Part of a mower deck's weight is carried by a coil spring round each of two upright guide rods. The spring pushes up, and this part passes its force to the rod.

- Rod: 25 mm diameter, flat upper end with an M12 thread, 24 mm deep.
- Spring: 35 mm outside, 29 mm inside. Its upper end lies level with the rod's end.
- Force: 42 to 231 N upward, changing with every lift.
- The fastener should be one that the machine already uses, an M12 x 30 bolt.
- It stands in the open, where hands and branches can touch it.
- 100 a year.

Spring and rod end at the same level, so one flat underside can rest on both. A disc of 35 mm, the spring's own diameter, would be too small: it would cover the whole width of the wire only while both are centred, and nothing centres them. The spring can shift by 2 mm on the rod and the cap by 0.5 mm on its bolt, so up to 2.5 mm of the 3 mm wire could hang over the rim. The cap is therefore a disc of 35 + 2 x 2.5 = 40 mm, which covers the wire wherever it lies.

At 231 N strength doesn't matter; the bolt sets the thickness. With 13 mm, an M12 x 30 bolt enters the rod by 17 mm. A 6 mm disc would let it reach the full 24 mm of thread, where it could bottom before it clamps.

The bore is 13 mm. A 2 mm chamfer takes the sharp edge off the top.

It is turned, drilled and parted off in one run from free-cutting bar, then tumbled and zinc plated.

The part in CadQuery (millimetres):

```python
"""Spring cap."""

import cadquery as cq

SPRING_D = 35
CAP_D = SPRING_D + 2 * 2.5  # the spring can shift by 2 mm on the rod, and the cap by 0.5 mm on its bolt
CAP_HIGH = 13


result = (
    cq.Workplane("XY")
    .circle(CAP_D / 2)
    .circle(6.5)
    .extrude(CAP_HIGH)
    .faces(">Z")
    .edges(cq.selectors.RadiusNthSelector(-1))
    .chamfer(2)
)
```
